A small DC motor drives a gear wheel through this part, at 6,700 rpm in both directions.

Positions are along the motor's axis, from its mounting face, in mm:
- Motor shaft: 3.175 diameter, ends at 9.2. The motor's boss ends at 2.
- The motor is fitted last, with this part already on it. Everything in front of the motor must pass a 7.6 bore in the case wall.
- Wheel: 40 teeth, normal module 0.7, helix 14.5° right-hand; axis crosses at 18.3, 17.3 to the side; reduction 20 to 1.
- Plain bush: 3 bore, from 27.5 to 31.5; the blind hole behind it ends at 32.1.

Torque is 0.020 N m; the thrust is 18 N in normal work and 26 N at the peak. The motor's bearings take the thrust, so the part may not slip on the shaft. Greased. 100,000 a year.

Forty teeth at 20 to 1 call for two starts. The lead is 2 x π x 0.7 / cos 14.5° = 4.54 mm, and a 5.6 mm pitch diameter turns that into the 14.5° lead angle that the wheel needs.

It is turned from free-cutting steel bar. Bore, thread and journal are cut in one chucking, because any error between them would shake the mesh at 6,700 rpm.

The hub is bored 3.15 mm, a press fit on the 3.175 mm shaft, over 6.5 mm. Hub and thread are both 7.0 mm across, so the part passes the 7.6 mm bore with 0.3 mm all round, and the thread can screw itself into the wheel as the motor goes in.

A 3.7 mm neck, thinner than the 3.85 mm thread root, gives the thread tool room to run in. The thread is 9.6 mm long and spans the wheel's axis. Beyond it a 2.96 mm journal runs in the bush and supports the far end against the teeth's side force.

CAD program (build123d, mm):

```python
"""Worm. Its hub is pressed on the motor's shaft, and its journal runs in a bush in the case.

Z runs along the axis from the hub's open end, which lies 2.7 in front of the motor's mounting face.
"""

from math import cos, pi, radians, tan
from build123d import *

MODULE = 0.7
BACKLASH = 0.08
WORM_STARTS = 2
WORM_D = 5.6
LEAD_ANGLE = 14.5
WORM_LEAD = round(WORM_STARTS * pi * MODULE / cos(radians(LEAD_ANGLE)), 3)
WORM_L, WORM_HUB_L, WORM_THREAD, WORM_NECK_D, WORM_JOURNAL_D = 28.8, 8.5, (12, 21.6), 3.7, 3
WORM_BORE, WORM_BORE_L, WORM_DRILL, WORM_DRILL_L = 3.15, 6.5, 3, 7.1  # the motor's shaft stops where the reamed bore ends
WORM_CHAMFER = 0.4
SLIP = 0.04
CUT = Mode.SUBTRACT


def turned(points, mode=Mode.ADD):
    """An outline of (r, z) revolved about Z, at each of the current locations."""
    with BuildPart() as feature:
        with BuildSketch(Plane.XZ):
            Polygon(*points, align=None)
        revolve(axis=Axis.Z)
    add(feature.part, mode=mode)


def worm_groove():
    """Root radius, and the groove's widths at the root and at the tip."""
    root = WORM_D / 2 - 1.25 * MODULE
    width = lambda r: WORM_LEAD / WORM_STARTS / 2 + BACKLASH + 2 * (r - WORM_D / 2) * tan(radians(20))
    return root, width(root), width(WORM_D / 2 + MODULE)


tip, neck, journal, c = WORM_D / 2 + MODULE, WORM_NECK_D / 2, (WORM_JOURNAL_D - SLIP) / 2, WORM_CHAMFER
(start, end), (root, narrow, wide) = WORM_THREAD, worm_groove()
wide += 0.4 * tan(radians(20))
groove = Face(Wire.make_polygon([(root, 0, -narrow / 2), (tip + 0.2, 0, -wide / 2), (tip + 0.2, 0, wide / 2), (root, 0, narrow / 2)]))
turn = Solid.sweep(groove, Wire(Edge.make_helix(WORM_LEAD, WORM_LEAD, root)), is_frenet=True)
with BuildPart() as p:
    turned([(WORM_BORE / 2 + c, 0), (tip - c, 0), (tip, c), (tip, WORM_HUB_L), (neck, WORM_HUB_L), (neck, start), (tip - c, start), (tip, start + c), (tip, end - c), (tip - c, end),
            (journal, end), (journal, WORM_L - c), (journal - c, WORM_L), (0, WORM_L), (0, WORM_DRILL_L + 0.3 * WORM_DRILL), (WORM_DRILL / 2, WORM_DRILL_L), (WORM_DRILL / 2, WORM_BORE_L),
            (WORM_BORE / 2, WORM_BORE_L), (WORM_BORE / 2, c)])
    for k in range(3):
        with Locations((0, 0, start - wide + k * WORM_LEAD)), PolarLocations(0, WORM_STARTS):
            add(turn, mode=CUT, clean=False)

result = p.part
```
